Stacked, these sheets form the 32 mm long core under a servo motor's magnets. The need is 1,280,000 a year.

The core is pressed on a shaft seat that is knurled to 17.06 mm, with a keyway 3 mm wide, its floor 7.3 mm from the axis. It carries two rows of eight arc magnets, each row 16 mm long. The magnets' inner faces lie at radius 14.55, their edges are 1.15 mm thick, and 0.9 mm is left between neighbours. To reduce cogging, the second row must stand 7.5° round from the first. The magnets have to find their angle without a jig.

At each end sits a ring with 3 mm holes on a 24.5 mm circle, every 30° from the keyway. Peak torque is 3.8 N m, top speed 4500 rpm, and the core runs at about 100 °C.

Two rows at different angles would seem to need two sheets. One is enough if the poles stand half the stagger, 3.75°, off the key: turn one pack over and its poles stand 3.75° to the other side.

The sheets are 0.5 mm M400-50A from a progressive die, which also stacks them into two packs. Each is 29 mm across, leaving 0.05 mm for adhesive under the magnets. Eight ribs, 0.8 wide and 0.6 high, place the magnets with 0.05 mm on either side. They reach only half the height of the magnets' edges, so they bridge little flux.

Between bore and rim lie 6 mm of iron to carry the flux from pole to pole. The 17 mm bore presses on the shaft, and a tongue 2.9 wide and 1 mm high takes the torque in the keyway.

Four half-sheared pegs, 1.2 mm across and 0.25 high, lock the sheets together. They lie on the 24.5 mm circle, so those of the end sheets disappear into the rings' holes.

The model, in FreeCAD:

```python
"""Rotor lamination. The poles stand half the stagger off the tongue, so a pack that is turned over gives the other row."""

import math
import FreeCAD as App
import Part
from FreeCAD import Vector

SHEET = 0.5
LOCK_D, LOCK_H, LOCK_PRESS, LOCKS = 1.2, 0.25, 0.02, 4  # half-sheared pegs lock each sheet into the next, in the die
CORE_SEAT_D = 17
TONGUE_W = 2.9
TONGUE_H = 1
TONGUE_R = 0.5
POLES, STAGGER = 8, 7.5
CORE_D, CORE_RIB_W, CORE_RIB_H, CORE_RIB_R = 29, 0.8, 0.6, 0.25
BALANCE_PCD = 24.5
Z = Vector(0, 0, 1)


def turned_by(point, degrees):
    c, s = math.cos(math.radians(degrees)), math.sin(math.radians(degrees))
    return (point[0] * c - point[1] * s, point[0] * s + point[1] * c)


ROTOR_LOCKS = [turned_by((BALANCE_PCD / 2, 0), 360 / LOCKS * k) for k in range(LOCKS)]  # those of the end sheets lie in the balance rings' holes


def rounded_block(x, length, width, radius):
    """A block as thick as the sheet, centred on (x, 0), with rounded upright edges."""
    block = Part.makeBox(length, width, SHEET, Vector(x - length / 2, -width / 2, 0))
    return block.makeFillet(radius, [e for e in block.Edges if e.BoundBox.ZLength > SHEET / 2])


def keyed_bore():
    bore = Part.makeCylinder(CORE_SEAT_D / 2, SHEET)
    return bore.cut(rounded_block(CORE_SEAT_D / 2, 2 * TONGUE_H, TONGUE_W, TONGUE_R))


rib = rounded_block(CORE_D / 2, 2 * CORE_RIB_H, CORE_RIB_W, CORE_RIB_R)
ribs = [rib.rotated(Vector(), Z, 360 / POLES * k) for k in range(POLES)]  # ribs that place the magnets
lamination = Part.makeCylinder(CORE_D / 2, SHEET).multiFuse(ribs).removeSplitter()
lamination.rotate(Vector(), Z, 180 / POLES + STAGGER / 2)
lamination = lamination.cut(keyed_bore())

for x, y in ROTOR_LOCKS:
    lamination = lamination.fuse(Part.makeCylinder(LOCK_D / 2, LOCK_H, Vector(x, y, SHEET)))
    lamination = lamination.cut(Part.makeCylinder((LOCK_D - LOCK_PRESS) / 2, LOCK_H, Vector(x, y, 0)))

result = lamination.removeSplitter()
Part.show(result)
```
